This part slides on a fixed 6 mm rod in a gearbox and shifts a spinning gear pair by 17 mm. Heights count from the selector's pin in the low position, distances from the rod's axis. The pin is 4 mm thick, lies square to the rod and spans 2.7 to 8.7 mm from the axis; it stands 13 mm to the side and swings out to 21.5 mm in mid-shift. The gears' shaft is parallel to the rod, 40.6 mm away, 25.5° from the direction of that swing and on the side away from the selector. Their groove lies at 30 to 33.5 mm, with a floor 32 mm across; the gear above it is 39.75 mm across, the one below it 58.5 mm. The rod is free from 18 mm below to 79 mm above. Finger force only, in oil, at up to 1,480 rpm. Make 2,000 a year.

The blade rubs on the steel sides of the groove at up to 4.5 m/s, so I use phosphor bronze. Arm and blade leave the boss at different heights and angles, which suits investment casting; only the bore and the pin's slot are machined.

The push meets the groove about 23 mm from the rod, which tends to cock the fork. A boss 46.9 mm long, bored 6.1 mm, keeps it sliding freely.

The blade is 3.2 mm thick, for 0.15 mm of play on each face, and its end is hollowed to clear the groove's floor by 0.4 mm. A rib 5 mm high stiffens it and stops 1.2 mm short of the gear above.

The arm's slot is 4.3 mm wide and runs along the pin's swing. It goes right through the arm, so the pin enters it end on as the selector is pushed in.

CAD program (FreeCAD, mm):

```python
"""Range fork."""

import math
import FreeCAD as App
import Part
from FreeCAD import Vector

X = Vector(1, 0, 0)
Z = Vector(0, 0, 1)
RELIEF_R = 0.5
SPINDLE_Y = -65
MOTOR_Y = -42.5
KNOB_Y = -13
KNOB_Z = -71
KNOB_SEAT = 56
KNOB_WALL = 6.3
SHIFT = 17  # more than the widths of both gears, so that one pair is free before the other meshes
SHIFT_PIN_D = 4
STEM_L = KNOB_WALL + 3
FORK_Z = KNOB_Z - SHIFT / 2
B_HIGH = (1.25, 32, 29, -0.4)
FINAL = (1.5, 15, 37, 0.55)
TOPPED, TOPPING = 12, 0.1  # pinions of up to so many teeth are turned this much smaller, which leaves their tips a land of a quarter module


def centres(stage):
    return stage[0] * (stage[1] + stage[2]) / 2


def wheel(stage):
    """Module, count and shift."""
    return stage[0], stage[2], -stage[3]


SPINDLE_AT = Vector(0, SPINDLE_Y - MOTOR_Y, 0)
OUTPUT_AT = SPINDLE_AT + App.Rotation(Z, 58.2).multVec(X) * centres(FINAL)
ROD_AT = Vector(38, -26, 0)
ROD_D = 6
FORK_BORE, FORK_SLOT, FORK_ARM_H, FORK_RIB = ROD_D + 0.1, SHIFT_PIN_D + 0.3, 17, 5
FORK_PIN_Y, FORK_FACE = KNOB_Y - ROD_AT.y, KNOB_SEAT - STEM_L - 0.7 - ROD_AT.x
FORK_ARM_END = FORK_PIN_Y + SHIFT / 2 + 3
B_Z = -61.5
B_W = 12
FORK_GROOVE = 3.5
B_HUB = 30
HUB_STEP = 2
B_HIGH_WHEEL = wheel(B_HIGH)


def prism(corners, z, height):
    """A polygon of (x, y), extruded upwards from a level."""
    points = [Vector(x, y, z) for x, y in corners]
    return Part.Face(Part.makePolygon(points + points[:1])).extrude(Z * height)


def tip_d(module, count, shift):
    return module * (count + 2 + 2 * shift) - TOPPING * (count <= TOPPED)


def fork_arm():
    corners = [(3, -3), (FORK_FACE, 3), (FORK_FACE, FORK_ARM_END), (3, FORK_ARM_END)]
    return prism(corners, -FORK_ARM_H / 2, FORK_ARM_H)


def fork_blade(groove_z):
    """The levels of its two faces."""
    return groove_z - FORK_Z + 0.15, groove_z + FORK_GROOVE - FORK_Z - 0.15


def fork(shaft, neck, groove_z, upper_gear):
    """About its rod, with the selector's pin at z = 0: a boss, an arm for the pin, and a ribbed blade for the gear's groove."""
    blade, blade_top = fork_blade(groove_z)
    low, high = min(blade, -FORK_ARM_H / 2), max(blade_top + FORK_RIB, 12)
    length = shaft.Length

    # The boss, blade and rib are made with the shaft along x, then turned towards it
    boss = Part.makeCylinder((ROD_D + 4.5) / 2, high - low, Vector(0, 0, low))

    side = [(0, 4), (length - neck / 2 - 4, 4.5), (length - neck / 2 + 2, 9.5)]
    plate = prism([(x, -y) for x, y in side] + side[::-1], blade, blade_top - blade)
    plate = plate.cut(Part.makeCylinder(neck / 2 + 0.4, blade_top - blade + 2, Vector(length, 0, blade - 1)))

    rib_l = length - tip_d(*upper_gear) / 2 - 1.2
    rib = Part.makeBox(rib_l, FORK_RIB, FORK_RIB, Vector(0, -FORK_RIB / 2, blade_top))
    rib = rib.makeFillet(1, [e for e in rib.Edges if e.BoundBox.XMin > rib_l - 0.01 and e.BoundBox.ZLength > 1])

    casting = boss.multiFuse([plate, rib]).removeSplitter()

    # The foot of the rib, and of the boss on either side of it
    foot = [
        e for e in casting.Edges
        if abs(e.BoundBox.ZMin - blade_top) < 0.01
        and abs(e.BoundBox.ZMax - blade_top) < 0.01
        and abs(e.CenterOfMass.y) < 4
        and e.CenterOfMass.x < rib_l + 0.01
    ]
    casting = casting.makeFillet(RELIEF_R, foot)
    casting = casting.rotated(Vector(0, 0, 0), Z, math.degrees(math.atan2(shaft.y, shaft.x)))
    return casting.fuse(fork_arm()).removeSplitter()


def range_fork_casting():
    return fork(OUTPUT_AT - ROD_AT, B_HUB + HUB_STEP, B_Z + B_W, B_HIGH_WHEEL)


casting = range_fork_casting()

# The pin's slot, open at the end of the arm
slot = Part.makeCylinder(FORK_SLOT / 2, FORK_FACE, Vector(0, FORK_PIN_Y, 0), X)
slot = slot.fuse(Part.makeBox(FORK_FACE, 20, FORK_SLOT, Vector(0, FORK_PIN_Y, -FORK_SLOT / 2))).removeSplitter()
bore = Part.makeCylinder(FORK_BORE / 2, 100, Vector(0, 0, -50))

result = casting.cut(slot).cut(bore)
Part.show(result)
```
